- Outer cap of a toy robot's ear. It covers the end of a lit, cup-shaped lens and holds it on the head.
- Datum: the ear's axis; x = 0 at the lens's outer end, outward positive.
- Lens: 58 mm in diameter at x = 0, centred 0.7 mm above the axis and cut off 18 mm below it, where the head's wall takes over; 6.1 mm hole on the axis. A slot, 6.3 x 1.6 mm, lies 14 mm below the axis and is long side level.
- The head's wall behind it, 0.05 mm from the lens's back edge, has a 5.9 mm hole on the axis. Two ribs on its inside, 3.8 mm above and below the axis, end at x = -13.45; the lamp board bears on them.
- A lamp board, 1.2 mm thick, has its outer face at x = -13.5 and a 2.5 mm hole on the axis. Fixing is from inside, by one 2.2 x 6.5 mm screw through that hole.
- No screw may show outside.
- Loads: a 90 N pull; a child's twist; falls of 0.85 m on the ear.
- Same design for left and right: 200,000 a year.

One hidden screw has to hold cap, lens and lamp board. A stem on the cap's back therefore runs through lens and head wall toward the board, and the screw pulls the board and the cap toward each other with the head between them. A stem that reached the board, at x = -13.5, would stop the screw while 0.05 mm is still open at the rim, at the lens's back and at the head's ribs, and leave cap and lens 0.15 mm loose. So the stem ends 0.4 mm short of the board, at x = -13.1, and 0.4 - 0.15 = 0.25 mm is still free there when the three gaps have closed. The screw has about 2.8 mm of full thread, on which a 90 N pull makes 90 / (π x 2.2 x 2.8) = 4.7 MPa, which ABS holds easily.

A single screw would let a child unscrew the cap by twisting it. A 6 x 1.3 mm rib enters the lens's slot and stops that.

The cap is 58.6 mm across, so that its edge follows the lens's within 0.8 mm, and it rests there with a narrow rim. It is a stepped dome 7.8 mm high, hollow behind, with a wall of about 2 mm. The stem is 5.5 mm at its tip, and its screw hole runs on to near the dome, so no thick core leaves a sink mark outside. Stem, rib and hole all lie along the mould's draw.

The part in build123d (millimetres):

```python
"""Ear cap. The origin lies in the head's middle: x = 63 here is the brief's x = 0."""

import math
from collections import namedtuple
from build123d import *

def span(middle, size):
    return middle - size / 2, middle + size / 2


def oblong(us, vs, r=0.0):
    return [(us[0], vs[0], r), (us[1], vs[0], r), (us[1], vs[1], r), (us[0], vs[1], r)]


DRAFT = 0.6
Screw = namedtuple("Screw", "d length pilot clear boss well")
SMALL_SCREW = Screw(2.2, 6.5, 1.75, 2.5, 4.6, 5.0)
EAR_X = 63
EAR_R = 29.3
EAR_BOARD_X = 49.5
EAR_KEY = (0, -14), (6, 1.3)  # y, z, and its size


def point(axis, uv, along):
    u, v = uv
    return Vector({"x": (along, u, v), "y": (u, along, v), "z": (u, v, along)}[axis])


def level(axis, along):
    return {"x": Plane.YZ.offset(along), "y": Plane.XZ.offset(-along), "z": Plane.XY.offset(along)}[axis]


def outline(corners, grow=0.0):
    """A closed line through corners (u, v) or (u, v, radius), offset outward by grow."""
    if sum(a[0] * b[1] - a[1] * b[0] for a, b in zip(corners, [*corners[1:], corners[0]])) < 0:
        corners = corners[::-1]
    spots, bends, edges = [Vector(c[0], c[1]) for c in corners], [], []
    for k, corner in enumerate(corners):
        u, v = (spots[k] - spots[k - 1]).normalized(), (spots[(k + 1) % len(spots)] - spots[k]).normalized()
        turn = math.atan2(u.cross(v).Z, u.dot(v))
        tip = spots[k] + Vector(u.Y + v.Y, -u.X - v.X) * (grow / (1 + u.dot(v)))
        r = max(corner[2] + (grow if turn > 0 else -grow), 0.2) if len(corner) > 2 and corner[2] else 0
        reach = r * math.tan(abs(turn) / 2)
        bends.append((tip - u * reach, tip + (v - u).normalized() * (r / math.cos(turn / 2) - r), tip + v * reach))
    for bend, following in zip(bends, bends[1:] + bends[:1]):
        if (bend[0] - bend[2]).length > 1e-6:
            edges.append(Edge.make_three_point_arc(*bend))
        edges.append(Edge.make_line(bend[2], following[0]))
    return Wire(edges)


def plate(axis, corners, a, b, grow=0.0, draft=DRAFT):
    first = level(axis, a) * outline(corners, grow)
    if not draft:
        return Solid.extrude(Face(first), point(axis, (0, 0), b - a))
    return Solid.make_loft([first, level(axis, b) * outline(corners, grow + abs(b - a) * math.tan(math.radians(draft)))], ruled=True)


def block(axis, us, vs, a, b, r=0.0, grow=0.0, draft=DRAFT):
    return plate(axis, oblong(us, vs, r), a, b, grow, draft)


def turned(axis, profile, uv=(0, 0)):
    """A round body from its profile of (radius, place along the axis[, corner radius])."""
    frame = Plane(point(axis, uv, 0), x_dir=point(axis, (1, 0), 0), z_dir=point(axis, (1, 0), 0).cross(point(axis, (0, 0), 1)))
    return Solid.revolve(Face(frame * outline(profile)), 360, Axis(frame.origin, frame.y_dir))


def pilot(axis, uv, mouth, end, screw):
    """The drafted hole that a screw cuts its thread in; it goes on beyond the screw, to core the boss."""
    way, r = math.copysign(1, end - mouth), screw.pilot / 2 + 0.03
    return turned(axis, [(0, mouth), (screw.d / 2 + 0.05, mouth), (r, mouth + 0.35 * way), (r - abs(end - mouth) * math.tan(math.radians(DRAFT)), end), (0, end)], uv)


def ear_key(a, b, grow=0.0):
    """Keeps an ear's cap from being twisted off its screw."""
    return block("x", *map(span, *EAR_KEY), a, b, grow=grow)


x, tip = EAR_X + 0.05, EAR_BOARD_X + 0.4  # the stem stays clear of the board, so that the screw clamps the head between board and cap
with BuildPart() as cap:
    add(turned("x", [(0, tip), (2.75, tip), (2.95, x + 5.9), (21.5, x + 4.3), (23, x + 1.8), (27, x + 1.7), (27.3, x), (EAR_R, x), (EAR_R - 0.3, x + 3.4, 1.6),
                     (25.2, x + 3.6), (24.3, x + 6, 1.6), (12, x + 7.8, 60), (0, x + 7.8)]))
    add(ear_key(EAR_X - 1.6, x + 6))
    add(pilot("x", (0, 0), tip, x + 5.5, SMALL_SCREW), mode=Mode.SUBTRACT)

result = cap.part
```
